- Closes the undriven end of a worm shaft in a gear case and holds its tapered roller bearing in place.
- The bearing's outer ring, 200 mm across, sits in a plain bore. Its outer face lies 8 mm inside the cap's seating plane. That plane is the outer face of a pack of shims, about 3 mm thick, which lies on the case wall and sets the bearings.
- The bearing's inner ring, its rollers and the shaft end flush with the outer ring's outer face, within a diameter of 130 mm. They turn and must not be touched.
- The case wall has six M16 threads on a 240 mm circle. The case's base and hood leave a radius of 145 mm free.
- Thrust: up to 145 kN outward, and 2.3 times that when the motor stalls.
- One case tilts with the cradle and the other's worm stands upright, so this bearing may stand above the oil.
- Eight a year.

The cap is a disc 280 mm across with a 20 mm flange, which stays 5 mm clear of base and hood. A spigot of 199.85 mm centres it in the bore and reaches 8 mm in, through 3 mm of shims and 5 mm of bore, to press on the bearing's outer ring.

Inside 150 mm diameter the spigot is cut back by 2 mm. Only the still outer ring touches the cap; rollers and shaft run free.

The thrust enters inside the bore's edge, and the bolts lie 20 mm farther out. Round that edge the flange bends with 145 kN x 20 mm over 41,900 mm³, which is 69 MPa, or about 160 MPa in a stall. S355 is ample.

Six 17.5 mm holes take the bolts. An M10 x 1 thread for a grease nipple sits in the middle, drilled right through at 9 mm, so that the bearing can be greased when the oil doesn't reach it. All but the holes is turned.

The model, in CadQuery:

```python
"""Worm cap blind. Its bearing may stand above the oil, and is greased."""

import cadquery as cq

CLEAR = {3: 3.2, 5: 5.5, 6: 6.6, 8: 9, 10: 11, 12: 13.5, 16: 17.5, 20: 22, 24: 25}  # ISO 273 clearance holes
LEAD_IN = 1  # chamfer on turned edges
NIPPLE_TAP = 12
CAP_T = 20
WORM_BEARING_OD = 200
WORM_CAP_D, WORM_SPIGOT, WORM_PCD, WORM_BOLTS = 280, 8, 240, 6
WORM_RELIEF_D, WORM_RELIEF = 150, 2  # the caps bear on the cups only


def cap_outside(diameter, seat, spigot):
    """Flange on z = 0 and spigot below it, from the outer face round to the inner."""
    r, pilot, c = diameter / 2, (seat - 0.15) / 2, LEAD_IN
    return [(r - c, CAP_T), (r, CAP_T - c), (r, 0), (pilot, 0), (pilot, c - spigot), (pilot - c, -spigot)]


profile = cap_outside(WORM_CAP_D, WORM_BEARING_OD, WORM_SPIGOT) + [
    (WORM_RELIEF_D / 2, -WORM_SPIGOT),
    (WORM_RELIEF_D / 2, WORM_RELIEF - WORM_SPIGOT),
    (0, WORM_RELIEF - WORM_SPIGOT),
    (0, CAP_T),
]
part = cq.Workplane("XZ").polyline(profile).close().revolve(360, (0, 0, 0), (0, 1, 0))

# Through holes along Z.
part = (
    part.faces(">Z").workplane(origin=(0, 0, CAP_T))
    .polarArray(WORM_PCD / 2, 0, 360, WORM_BOLTS)
    .hole(CLEAR[16])
)

# M10 x 1 for a nipple, and drilled on to where the grease goes.
part = part.faces(">Z").workplane(origin=(0, 0, CAP_T)).hole(10, NIPPLE_TAP)
part = part.faces(">Z").workplane(origin=(0, 0, CAP_T)).hole(9, CAP_T + WORM_SPIGOT)

result = part
```
